- Hides and guards the cables on the outer face of a robot's upper arm. It carries no load but knocks and handling.
- Datum: shoulder axis; x rearward, y up the arm, z = 0 at the arm's face, z outward.
- Arm: its root is 82 mm round, and its waist runs from x 3 to about 32 at y 121. M3 threads at (±31, 0). A third M3 screw comes through the arm from behind at (8, 194).
- Cables: a bundle of 8.5 mm lies on the face from (4, 53) by (16, 120) and (22, 150) to (19, 184), held by ties 0.8 mm thick. It leaves outward near (20, 195) in a 12 mm sleeve.
- Elbow housing: 71 mm round at (0, 235).
- The sleeve's other end goes into the forearm and swings round that centre at radius 46, from -40° to 225°.
- The cover must come off for work on the cables.
- 100 a year, indoors.

With no load to carry, this can be a thin shell. I print it in PETG with 1.6 mm walls, outer face down, so that the visible side comes smooth off the bed.

Height follows from the cables: 8.5 mm of bundle and 0.8 mm of tie make 9.3 mm. The ties' heads are thicker, so they must lie beside the bundle, not on top. The roof's inside is at 9.4 mm and its outside at 11 mm. The outline stays inside the arm's edges, with a 78 mm root on the 82 mm arm, and narrows with the waist while keeping the bundle's path free.

Two posts at the root take screws from outside, with 6 mm of plastic under the heads. The third post holds a brass insert, because its screw comes from behind.

At the top the shell ends straight at y = 200, and an arc of 73 mm trims its front corner, 1 mm clear of the elbow housing. A notch in the roof, 17 mm wide, 21 mm deep and open at the top, lets the 12 mm sleeve out with room to lean as the elbow moves, and lets the cover come off past it. An arc 18 mm wide is cut from the rear corner for the swinging sleeve.

CAD program (build123d, mm):

```python
"""Arm cover. Closes the cable channel on the outside of the upper arm.

Drawn about the shoulder axis, with the arm's face at z = 24. The result is then turned: up the arm is +x, rearward is -y.
Its outer face is up; turn it over to print."""

from build123d import *

UPPER_ARM = 235
CLEAR = {2: 2.4, 2.5: 2.9, 3: 3.4, 4: 4.5}
HEAD_ROOM = {2.5: 5, 3: 6.2, 4: 8}
INSERT_LONG = 6
ARM_Z, COVER_Z, COVER_WALL, COVER_GRIP = (9, 24), 35, 1.6, 6
ARM_HEAD_D = 72
COVER_ROOT_D = 78
COVER_FRONT = [(-29, 26), (-12, 62), (6, 108), (14, 150), (9, 181), (0, 200)]
COVER_BACK = [(37, 12), (28, 38), (24, 75), (25, 110), (31, 159), (36, 200)]
COVER_SCREWS, COVER_TOP_SCREW, COVER_WINDOW = [(-31, 0), (31, 0)], (8, 194), (19, 192)
FORE_PORTS = (46, 94)
ELBOW_RANGE = (-130, 135)
SLEEVE_WAY = 18
CUT, CENTRE = Mode.SUBTRACT, [(0, 0)]


def prism(sketch, a, b, on=Plane.XY, mode=Mode.ADD):
    extrude(on.offset(a) * sketch, b - a, dir=on.z_dir, mode=mode)


def rod(d, a, b, at=CENTRE, on=Plane.XY, mode=Mode.ADD):
    with BuildSketch(mode=Mode.PRIVATE) as s:
        with Locations(*at):
            Circle(d / 2)
    prism(s.sketch, a, b, on, mode)


def bore(d, a, b, at=CENTRE, on=Plane.XY):
    rod(d, a, b, at, on, CUT)


def insert_holes(size, z, way, at, on=Plane.XY, deep=INSERT_LONG + 1.5):
    bore(size + 1, z, z + way * deep, at, on)


def screw_holes(size, top, head, bottom, at, on=Plane.XY):
    """Counterbored clearance holes: open at top, the head bears at head."""
    bore(CLEAR[size], head, bottom, at, on)
    bore(HEAD_ROOM[size], top, head, at, on)


def slots(at, long, wide, angle=0):
    with BuildSketch(mode=Mode.PRIVATE) as s:
        with Locations(*at):
            SlotOverall(long, wide, rotation=angle)
    return s.sketch


def rims(part, z):
    """The outer edges of the faces that lie level at z."""
    return [e for f in part.faces().filter_by(Plane.XY) if abs(f.center().Z - z) < 1e-4 for e in f.outer_wire().edges()]


def waisted(front, back, root_d, head_d=0, inset=0):
    """The outline of the upper arm or its cover: a round root, two sweeping edges and a head, round on the arm and straight on the cover."""
    def on_circle(p, centre_y, d):
        v = Vector(p[0], p[1] - centre_y).normalized() * (d / 2 - inset)
        return (v.X, v.Y + centre_y)

    edges = []
    for line, way in ((front, 1), (back, -1)):
        points = [(x + way * inset, y) for x, y in line]
        points[0] = on_circle(line[0], 0, root_d)
        if head_d:
            points[-1] = on_circle(line[-1], UPPER_ARM, head_d)
        edges.append(points)
    with BuildSketch(mode=Mode.PRIVATE) as s:
        with BuildLine():
            for points in edges:
                Spline(*points)
            ThreePointArc(edges[0][0], (0, inset - root_d / 2), edges[1][0])
            if head_d:
                ThreePointArc(edges[0][-1], (0, UPPER_ARM + head_d / 2), edges[1][-1])
            else:
                Line(edges[0][-1], edges[1][-1])
        make_face()
    return s.sketch


def sleeve_way(low, high):
    """The forearm's sleeve swings in here when the elbow folds back"""
    with BuildSketch(mode=Mode.PRIVATE) as relief:
        with BuildLine(mode=Mode.PRIVATE):
            path = CenterArc((0, UPPER_ARM), FORE_PORTS[0], 90 + ELBOW_RANGE[0], 60)
        SlotArc(path, SLEEVE_WAY)
    prism(relief.sketch, low, high, mode=CUT)


def lengthwise(link):
    """Lays a link along x, the long side of the printer's bed."""
    with BuildPart() as laid:
        add(link, rotation=(0, 0, -90))
    return laid.part


low = ARM_Z[1]
with BuildPart() as cover:
    prism(waisted(COVER_FRONT, COVER_BACK, COVER_ROOT_D), low, COVER_Z)
    fillet(rims(cover.part, COVER_Z), 1.2)
    prism(waisted(COVER_FRONT, COVER_BACK, COVER_ROOT_D, inset=COVER_WALL), low, COVER_Z - COVER_WALL, mode=CUT)
    rod(12.5, low, COVER_Z - 1, COVER_SCREWS)
    rod(7.6, low, COVER_Z - 1, [COVER_TOP_SCREW])
    bore(ARM_HEAD_D + 1, low, COVER_Z, [(0, UPPER_ARM)])
    sleeve_way(low, COVER_Z)
    prism(slots([COVER_WINDOW], 26, 17, 90), COVER_Z - COVER_WALL, COVER_Z, mode=CUT)
    screw_holes(3, COVER_Z, low + COVER_GRIP, low, COVER_SCREWS)
    insert_holes(3, low, 1, [COVER_TOP_SCREW])

result = lengthwise(cover.part)
```
